Small plastic gears and a lever in a disc machine each turn on a fixed axle that stands on 1.5 mm steel sheet. Design that axle. Heights are from the sheet's face.

- The gear is 9 mm long, with a bore of 4.12 mm at its narrowest. Its lower end runs 1 mm above the sheet and must not rub on it.
- The gear must come off for service, and have a little end play.
- Tooth forces at the drives' peaks, all sideways: on one gear 21 N at height 3.5 and 12 N at height 8; on another, which is fitted the other way up, 22.6 N at height 8 and 12.5 N at height 3.
- A drawer slides 2 mm below one of these sheets, so nothing may stand proud of the back.
- The sheet's hole can be made to suit. The axle must never turn or work loose.
- Three per machine, 9,000 a year.

A screw from behind would leave a head in the drawer's way, so the axle is riveted: a 3 mm spigot passes the sheet, and its end is staked into a countersink 4.4 mm across, flush with the back. That calls for soft steel, C10C, turned from bar and nickel-plated.

A 6 mm collar, 1 mm high, seats the axle squarely and holds the gear off the sheet. The 4 mm journal is 9 mm long. Beyond it, at height 10.2, a groove with a 3.2 mm core takes a standard snap ring, so the gear has about 0.2 mm of end play and lifts off when the ring is pulled. The tip is chamfered for the gear's bore.

The spigot is the weakest section. The second gear loads it most. If the collar gave no help, and both forces pulled the same way, the bending moment would be 22.6 x 8 + 12.5 x 3 = 218 N mm, or 82 MPa in 3 mm, which soft steel bears.

The model, in build123d:

```python
"""Short stud."""

import math
from build123d import *

FRAME_T = 1.5
STUD_D, STUD_COLLAR, STUD_SPIGOT, STAKE_D = 4, 6, 3, 4.4


def bend_at(a, b, c):
    """Unit directions into and out of corner b, and the sine of its turn to the left."""
    into, out = (Vector(*b[:2]) - Vector(*a[:2])).normalized(), (Vector(*c[:2]) - Vector(*b[:2])).normalized()
    return into, out, into.cross(out).Z


def sketch(corners, plane=Plane.XY):
    rounds = []
    for a, b, c in zip([corners[-1], *corners[:-1]], corners, [*corners[1:], corners[0]]):
        into, out, _ = bend_at(a, b, c)
        r, tip, half = b[2] if len(b) > 2 else 0, Vector(*b[:2]), math.radians(into.get_angle(out)) / 2
        crown = tip + (out - into).normalized() * r * (1 / math.cos(half) - 1) if r else None
        rounds.append((tip - into * r * math.tan(half), crown, tip + out * r * math.tan(half)))
    with BuildSketch(plane) as outline:
        with BuildLine():
            for (start, crown, end), following in zip(rounds, [*rounds[1:], rounds[0]]):
                if crown is not None:
                    ThreePointArc(start, crown, end)
                if (following[0] - end).length > 1e-5:
                    Line(end, following[0])
        make_face()
    return outline.sketch


def turned(profile):
    """A solid of revolution about z from (radius, z) corners."""
    revolve(sketch(profile, Plane.XZ), Axis.Z)


def groove(d, z, core, width=0.65):
    return [(d / 2, z), (core / 2, z), (core / 2, z + width), (d / 2, z + width)]


def tip(d, z, c=0.3):
    return [(d / 2, z - c), (d / 2 - c, z), (0, z)]


STUDS = {"Short stud": (1, 9), "Tall stud": (5.5, 9), "Pulley stud": (6, 12), "Idler stud": (7.5, 9)}  # collar and journal lengths


def stud_profile(name, staked=True):
    """z = 0 is the sheet's face. The spigot is staked flush into a countersink behind it."""
    collar, journal = STUDS[name]
    r, rim, seat = STUD_SPIGOT / 2, STAKE_D / 2, collar + journal + 0.2
    proud = (rim - r) * ((rim * rim + rim * r + r * r) / (3 * r * r) - 1)
    tail = [(0, -FRAME_T), (rim, -FRAME_T), (r, rim - r - FRAME_T)] if staked else [(0, -FRAME_T - proud), (r, -FRAME_T - proud)]
    return [*tail, (r, 0), (STUD_COLLAR / 2, 0), (STUD_COLLAR / 2, collar), (STUD_D / 2, collar), *groove(STUD_D, seat, 3.2), *tip(STUD_D, seat + 1.6)]


def make_stud(name, staked=True):
    with BuildPart() as stud:
        turned(stud_profile(name, staked))
    return stud.part


result = [make_stud(name) for name in STUDS if name == 'Short stud'][0]
```
